The battery of a mobile robot slides in from the rear and must stay put when the robot bounces or rolls over. This part holds it down and guides its sides.

Measured from the hull floor's inside face and the pack's middle:
- pack 270 long, 118 wide, 100 high, 5.6 kg, with its underside at 16 mm
- a felt pad, 140 × 100 × 3 mm, lies between the pack and this part, squeezed to 2.5 mm
- the pack's tray has a raised part, 118.6 mm wide, which stands between this part's sides, and 2 mm flanges on the floor, with M5 clearance holes at ±55 mm along and ±76 mm across
- the screws come up from under the floor, and nobody can hold a nut inside
- walls stand at ±96 mm across; nuts under a shelf hang down to 125 mm

Design for 10 g upward, 550 N. The hull is dry inside. 100 a year.

A top hat of 2 mm 5052 sheet does the whole job: laser-cut, then bent, the feet first. It is 119 mm wide inside, half a millimetre of play on each side of the pack and 0.2 mm on each side of the tray, and 160 mm long, so it steers the pack as it slides.

The feet reach out to ±86 mm. Their 7 mm holes take M5 rivet nuts, since the screws come from below. The nuts' flat heads are 1 mm thick and lie on the tray's flanges, so the feet start 3 mm above the floor. From there the inside height is 115.5 mm, which leaves the felt its 2.5 mm over the pack. The top comes to 120.5 mm above the floor, clear of the shelf's nuts.

Each side has a window of 116 × 76 mm. It leaves two legs 22 mm wide. The four legs carry 550 N at about 3 MPa of plain pull. The screws stand 15.5 mm outside them, though, which bends each leg with up to 2.1 N m: 145 MPa on 22 × 2 mm. The top, pressed over the felt's 100 mm and held at the screws, sees up to 14 N m on 160 × 2 mm, 131 MPa. Both are upper limits, for feet that are free to slide sideways. 5052-H32 yields at about 190 MPa, so the strap holds.

CAD program (OpenSCAD, mm):

```openscad
// Battery strap.
// With the tray it makes a sleeve, in which the pack slides. Its feet stand on z = 0, 3 mm above the hull floor's inside face.

$fn = 96;

RIVET_NUT_HOLE = 7;  // M5
FLOOR_Z = 102;
PLATE_T = 3;
WALL_Z0 = FLOOR_Z + PLATE_T;
BATTERY = [270, 118, 100];
TRAY_T = 2;
TRAY_HIGH = 16;
TRAY_HALF = 86;
STRAP_WIDTH = 160;
PAD_SQUEEZED = 2.5;
RIVET_HEAD = 1;
STRAP_BOLTS = [for (x = [-55, 55], y = [-76, 76]) [x, y]];
STRAP_WINDOW = [116, 76];
WINDOW_R = 12;
BATTERY_Z = WALL_Z0 + TRAY_HIGH;
STRAP_Z = WALL_Z0 + TRAY_T + RIVET_HEAD;
STRAP_INSIDE = BATTERY_Z + BATTERY[2] + PAD_SQUEEZED - STRAP_Z;
eps = 0.01;

function bend_radius(thickness) = thickness < 3 ? thickness : 4;

function arc(centre, r, from, to, steps = $fn / 4) =
    [for (i = [0:steps]) let (a = from + (to - from) * i / steps) centre + r * [cos(a), sin(a)]];

// A top hat that stands on y = 0, by its outside width and height and its feet's reach from the middle.
module hat(width, high, half, thickness) {
    inner = bend_radius(thickness);
    outer = inner + thickness;
    top = [width / 2 - outer, high - outer];
    foot = [width / 2 + inner, outer];
    side = concat(
        arc(top, outer, 90, 0),
        arc(foot, inner, 180, 270),
        [[half, thickness], [half, 0]],
        arc(foot, outer, 270, 180),
        arc(top, inner, 0, 90)
    );
    polygon(concat(side, [for (i = [len(side) - 1:-1:0]) [-side[i][0], side[i][1]]]));
}

module rounded_rectangle(size, r) {
    offset(r = r)
        square([size[0] - 2 * r, size[1] - 2 * r], center = true);
}

module battery_strap() {
    difference() {
        rotate([90, 0, 90])
            linear_extrude(STRAP_WIDTH, center = true)
                hat(BATTERY[1] + 1 + 2 * TRAY_T, STRAP_INSIDE + TRAY_T, TRAY_HALF, TRAY_T);

        for (p = STRAP_BOLTS)
            translate([p[0], p[1], -eps])
                cylinder(d = RIVET_NUT_HOLE, h = TRAY_T + 2 * eps);

        translate([0, 0, STRAP_INSIDE / 2])
            rotate([90, 0, 0])
                linear_extrude(2 * TRAY_HALF, center = true)
                    rounded_rectangle(STRAP_WINDOW, WINDOW_R);
    }
}

battery_strap();
```
